A soldered trigger wire needs a place to hook into on a thyristor's small terminal. Datum: centre of the terminal's top edge.

- Terminal: flattened nickel-iron tube, 2 mm wide at the top, with a flat face 3 mm high. Nothing may stand above its top edge, where a cable bolt sits.
- Wire hole: 1.5 to 1.75 mm, beside the terminal.
- The case's steel rim, at up to 1400 V, lies 7.7 mm outwards and 7.8 mm down; keep 5.5 mm through air.
- Pull: 10 N upwards at the hole.
- Damp cabinet air; the surface must take solder.
- 50,000 a year, at the lowest cost.

DC01 strip 0.4 mm thick is cheap, spot welds to the flat terminal, and takes solder once nickel plated. One tool pierces and blanks it.

The tag is 4.6 by 2.8 mm. Its first 2 mm covers the terminal's width for the weld, and its height fits the 3 mm flat, so it can sit flush with the top edge. The rest reaches outwards just far enough for the hole.

The hole is 1.6 mm, centred 1.4 mm from the end. That leaves 0.6 mm of metal at the end and on both sides, one and a half thicknesses, which pierces cleanly.

Ten newtons act 1.2 mm beyond the terminal's edge: 12 N·mm on a section 2.8 mm deep gives about 23 MPa. The lower outer corner stays about 6.4 mm from the rim. Corners are rounded by 0.2 mm.

The model, in OpenSCAD:

```openscad
// Gate tag, drawn lying flat, its weld face at Z = 0.
// X runs outwards from the terminal's inner edge, so the terminal's centre is at X = 1.
// -Y is up: the terminal's top edge is at Y = -1.4.

$fn = 96;

TAG_L = 4.6;
TAG_H = 2.8;
TAG_T = 0.4;
TAG_R = 0.2;
TAG_HOLE = 1.6;  // once plated, the hole is 1.5 +0.25
TAG_HOLE_IN = 1.4;

module tag() {
    linear_extrude(TAG_T)
        difference() {
            translate([0, -TAG_H / 2])
                offset(r = TAG_R) offset(delta = -TAG_R)
                    square([TAG_L, TAG_H]);
            translate([TAG_L - TAG_HOLE_IN, 0])
                circle(d = TAG_HOLE);
        }
}

tag();
```
